Cools a 95 W processor and four 2.5 W memory chips on a graphics card, under an axial fan.

Datum: centre of the die's top; z points away from the board.
- Die 13 x 15 mm, with 0.05 mm of paste.
- Memory tops at z −1.2, under 1 mm pads of 12 x 29 mm centred 25 mm out on +y and −x; squeeze them 0.1 to 0.2 mm.
- Four stand-offs at (±23, ±23): M4 x 5 studs, 7 mm hexagons seated at z 0.05, each pulled toward the board with 30 N.
- Shroud posts, 4.8 mm across, stand at z 16.15 on (41.8, 34.2), (−34.2, 41.8), (−41.8, −34.2) and (34.2, −41.8). Screws 2.2 x 16 with 4.2 mm heads come from the board's side and must rise 5.5 mm into them. Side load 36 N each.
- Air arrives between radii 15.5 and 46 mm, centred at x −2.
- Room: x −51 to 46.5, y ±60, less two sockets on the board: the fan's (x below −40.9, y −55 to −45, up to z 2.6) and the power socket (x below −37, y above 57, up to z 7.4).
- 200,000 a year.

The heat starts at one small die and the air comes down a ring, so the fins radiate from a solid core of 21 mm radius. One constant section suits extruded 6063-T6, sawn to 16.5 mm and milled only at its seats. Casting draft would thicken the fins and close the slots.

The 36 fins start as stems about 1.2 mm thick, then fork into prongs of about 0.9 mm, which fills the growing circumference. Slot roots are rounded for the extrusion die.

Four spokes, about 10 mm wide at the studs, take M4 threads 6.1 mm deep. Beyond them, each spoke becomes a comb of short fins with one solid neck, at least 3.3 mm wide, that ends in an eye for a shroud screw. At 36 N the neck sees 36 × 14 / 30 = 17 MPa. A pocket 6 mm deep sinks the screw's head and leaves 10.5 mm to clamp, so a 16 mm screw rises 5.5 mm.

The die's seat is milled 0.4 mm deep. That puts the underside 0.85 mm above the memory, which squeezes the pads by 0.15 mm.

The part in FreeCAD (millimetres):

```python
"""Heat sink. The origin is on the fan's axis, in the underside: x −2, y 0, z −0.35 from the brief's datum."""

from math import cos, degrees, radians, sin
import FreeCAD as App
import Part
from FreeCAD import Vector

GPU_X = 2  # the processor and the sink's core lie off the fan's axis, toward +x
SEAT_D = 26
SEAT_H = 0.4
SINK_H = 16.5
SINK_R, SINK_W = 57, 95
CORE_R, STEM_R, TWIST = 21, 26.5, 0.45  # the fins leave the core radially, then turn clockwise by so many degrees a mm
SPOKE_ANGLE, FIN_PITCH, STEMS = 49.5, 7.5, 9  # each quarter has a spoke, three pitches wide, and nine forked fins
COMB_ANGLE, COMB_PITCH, COMB_SLOTS, SPOKE_RELIEF = 50, 3.45, 5, 1  # each spoke ends in a comb; the slot before it is a degree wider
ROOT_SLOT = (CORE_R, 1.5), (23.5, 1.85), (STEM_R, 2.3), (30, 1.9), (34, 1.75), (40, 2.1), (46, 2.35), (SINK_R + 2, 3.1)  # radius and width
FORK_SLOT = (33.5, 0.9), (40, 1.3), (46, 1.8), (SINK_R + 2, 2.6)
LATE_FORK_SLOT = (42.5, 1.5), *FORK_SLOT[2:]  # in the first fin after a spoke
COMB_SLOT = (40, 1.4), *FORK_SLOT[2:]
MOUNT = 46
STUD = 4
STUD_DEPTH = 6.5
STUD_SEAT = 8.5
POST_R = 54
POST_HOLE = 2.5
POST_SEAT = 4.6
POST_SEAT_H = 6
POST_ANGLE, EYE_D, EYE_NECK, EYE_ROOM = COMB_ANGLE + COMB_PITCH / 2, 6.6, (8, 3.6), 9.6  # each comb's middle slot is left solid: a neck of 3.3 and more for a shroud screw's eye


def polar(r, angle):
    return Vector(r * cos(radians(angle)), r * sin(radians(angle)), 0)


def on_fin(r, angle):
    """The point at radius r on the fin that leaves the sink's core at this angle."""
    return polar(r, angle - TWIST * max(r - STEM_R, 0))


CORE = Vector(GPU_X, 0, 0)
QUARTERS = [90 * k for k in range(4)]
POSTS = [CORE + on_fin(POST_R, POST_ANGLE + quarter) for quarter in QUARTERS]
MOUNTS = [Vector(GPU_X + x * MOUNT / 2, y * MOUNT / 2, 0) for x in (-1, 1) for y in (-1, 1)]


def rounded_flank(points, opposite, side, radius):
    """A slot's flank, the arc at its root, and the arc's end on the root line toward the opposite corner."""
    curve = Part.BSplineCurve()
    curve.interpolate(points)
    flank = curve.toShape()
    turn = Vector(0, 0, -side)
    outward = (opposite - points[0]).normalize().cross(turn)

    def arc_centre(u):
        inward = turn.cross(flank.tangentAt(u))
        return flank.valueAt(u) + inward * radius

    # The arc's centre lies one radius from both the flank and the root line
    low, end = flank.ParameterRange
    high = end
    for _ in range(50):
        middle = (low + high) / 2
        if (arc_centre(middle) - points[0]).dot(outward) < radius:
            low = middle
        else:
            high = middle

    centre = arc_centre(high)
    foot = centre - outward * radius
    touch = flank.valueAt(high)
    crown = centre + ((foot - centre) + (touch - centre)).normalize() * radius
    return curve.toShape(high, end), Part.Arc(foot, crown, touch).toShape(), foot


def fin_slot(rows, wider=0):
    """One slot between fins, with rounded corners at its root; rows give its width at each radius, and one flank may be set back by some degrees."""
    left, right = ([on_fin(r, side * degrees(w / 2 / r) + more) for r, w in rows] for side, more in ((1, wider), (-1, 0)))
    radius = 0.4 * rows[0][1]
    left_flank, left_arc, left_foot = rounded_flank(left, right[0], 1, radius)
    right_flank, right_arc, right_foot = rounded_flank(right, left[0], -1, radius)
    outline = Part.Wire([
        Part.LineSegment(right_foot, left_foot).toShape(),
        left_arc,
        left_flank,
        Part.LineSegment(left[-1], right[-1]).toShape(),
        right_flank,
        right_arc,
    ])
    return Part.Face(outline).extrude(Vector(0, 0, SINK_H))


def in_quarters(shape, angles=(0,)):
    """Copies of a shape, turned about the core by these angles in each quarter."""
    return [shape.rotated(Vector(0, 0, 0), Vector(0, 0, 1), quarter + angle).translated(CORE)
            for quarter in QUARTERS for angle in angles]


def finned_body():
    stems = [SPOKE_ANGLE + FIN_PITCH * (k + 2) for k in range(STEMS)]
    quarter = ((fin_slot(ROOT_SLOT), [angle - FIN_PITCH / 2 for angle in stems]),
               (fin_slot(ROOT_SLOT, SPOKE_RELIEF), [stems[-1] + FIN_PITCH / 2]),
               (fin_slot(LATE_FORK_SLOT), stems[:1]),
               (fin_slot(FORK_SLOT), stems[1:]),
               (fin_slot(COMB_SLOT), [COMB_ANGLE + COMB_PITCH * (k - COMB_SLOTS // 2) for k in range(COMB_SLOTS) if k != COMB_SLOTS // 2]))
    slots = [s for slot, angles in quarter for s in in_quarters(slot, angles)]

    # The eye stands out to one side of its neck, and the fin there stops short of it
    eye = on_fin(POST_R, POST_ANGLE)
    neck = eye - on_fin(POST_R - EYE_NECK[0], POST_ANGLE)
    placement = App.Placement(eye, App.Rotation(Vector(1, 0, 0), neck))
    room = Part.makeBox(EYE_ROOM, EYE_ROOM / 2, SINK_H, Vector(-EYE_ROOM / 2, 0, 0))
    room.Placement = placement
    tip = Vector(-EYE_NECK[0], 0, 0)
    wedge = Part.makePolygon([tip, Vector(0, -EYE_NECK[1] / 2, 0), Vector(0, EYE_NECK[1] / 2, 0), tip])
    lug = Part.Face(wedge).extrude(Vector(0, 0, SINK_H)).fuse(Part.makeCylinder(EYE_D / 2, SINK_H))
    lug.Placement = placement

    body = Part.makeBox(SINK_W, 2 * SINK_R + 1, SINK_H, Vector(-SINK_W / 2, -SINK_R - 0.5, 0))
    body = body.common(Part.makeCylinder(SINK_R, SINK_H, CORE))
    return body.cut(slots).cut(in_quarters(room)).fuse(in_quarters(lug))


def drill(body, points, d, depth):
    """Round holes from the underside."""
    return body.cut([Part.makeCylinder(d / 2, depth, point) for point in points])


sink = drill(finned_body(), [CORE], SEAT_D, SEAT_H)
for d, depth in (STUD_SEAT, SEAT_H), (STUD, STUD_DEPTH), (3.3, STUD_DEPTH + 2):
    sink = drill(sink, MOUNTS, d, depth)
for d, depth in (POST_SEAT, POST_SEAT_H), (POST_HOLE, SINK_H):
    sink = drill(sink, POSTS, d, depth)

result = sink.removeSplitter()
Part.show(result)
```
